This moving piece of a bath circulator's drain valve shuts and opens the flow of water, glycol or silicone oil at up to 150 °C, within 2 to 4 turns and 0.5 N·m; 2,000 a year. Depths count from the stainless valve body's mouth: an M12×1 thread runs to 23 mm with its 11 mm core to 25 mm, then a 10 mm bore, plain from 26 mm, ends at 42 mm on the sharp edge of a 6 mm hole, with a 7 mm side port centred at 38 mm. A bonnet with an 8.3 mm bore reaches 6 mm into the mouth and must stop the opening travel, an O-ring of 7.5 × 1.5 mm seals the stem, and the knob, held by a central M3 screw, has a D-shaped bore of 8.25 mm that runs from 4 to 12 mm outside the shut valve's mouth, its flat 2.62 mm from the axis.

Shutting, sealing and turning all happen on one axis, so the spindle is turned from bar, 55 mm long. Brass C360 cuts cleanly and doesn't gall in the stainless thread.

- **Seat:** a 45° cone closes on the edge of the 6 mm hole.
- **Travel:** the shoulder lies 3 mm below the bonnet, which gives three turns at 1 mm pitch. The gap is then about 35 mm², more than the hole's 28 mm².
- **Neck:** 7 mm thick, it leaves 40 mm² in the 10 mm bore for the flow to the port.
- **O-ring:** a 7.6 mm groove leaves 1.2 mm for the 1.5 mm cord, a squeeze of a fifth. The ring measures 10.6 mm in its groove, so it passes the 11 mm thread core uncut, and it stays in the plain bore over the whole travel.
- **Stem:** 8 mm thick, with a flat 1.5 mm deep that turns with the knob and an M3 thread in the end.

The model, in CadQuery:

```python
"""Valve spindle."""

import cadquery as cq

PITCH, TAP_DEPTH = {3: 0.5, 4: 0.7}, 6.5
VALVE_LIFT = 3
VALVE_BORE = 10
SEAT_Z = -42
BONNET_L = 6
STEM_D, STEM_L, STEM_FLAT, STEM_FLAT_L, SHOULDER_Z = 8, 12, 1.5, 9, -BONNET_L - VALVE_LIFT
GROOVE_D, GROOVE_Z, GROOVE_W = 7.6, -31.5, 2  # squeezes the O-ring 7.5 x 1.5 by a fifth
SPINDLE = [(2, SEAT_Z - 1), (3.5, SEAT_Z + 0.5), (3.5, -33.5), (4.6, -33.5), (4.95, -33), (4.95, -22), (5.4, -22), (6, -21.4),
           (6, SHOULDER_Z - 0.6), (5.4, SHOULDER_Z), (STEM_D / 2, SHOULDER_Z), (STEM_D / 2, STEM_L - 0.4), (STEM_D / 2 - 0.4, STEM_L)]


def tapped(d, depth):
    """A blind thread down from the stem's end, with the drill's hole three pitches deeper."""
    top = cq.Workplane("XY", origin=(0, 0, STEM_L))
    thread = top.circle(d / 2).extrude(-depth)
    drill = top.circle((d - PITCH[d]) / 2).extrude(-(depth + 3 * PITCH[d]))
    return thread.union(drill)


groove = (
    cq.Workplane("XY", origin=(0, 0, GROOVE_Z))
    .circle(VALVE_BORE)
    .circle(GROOVE_D / 2)
    .extrude(GROOVE_W)
)
flat = (
    cq.Workplane("XY", origin=(0, STEM_D / 2 - STEM_FLAT, STEM_L - STEM_FLAT_L))
    .box(10, 5 - (STEM_D / 2 - STEM_FLAT), STEM_FLAT_L, centered=(True, False, False))
)

spindle = (
    cq.Workplane("XZ")
    .polyline([(0, SPINDLE[0][1]), *SPINDLE, (0, SPINDLE[-1][1])])
    .close()
    .revolve(360, (0, 0), (0, 1))
    .cut(groove)
    .cut(flat)
    .cut(tapped(3, TAP_DEPTH))
)

result = spindle
```
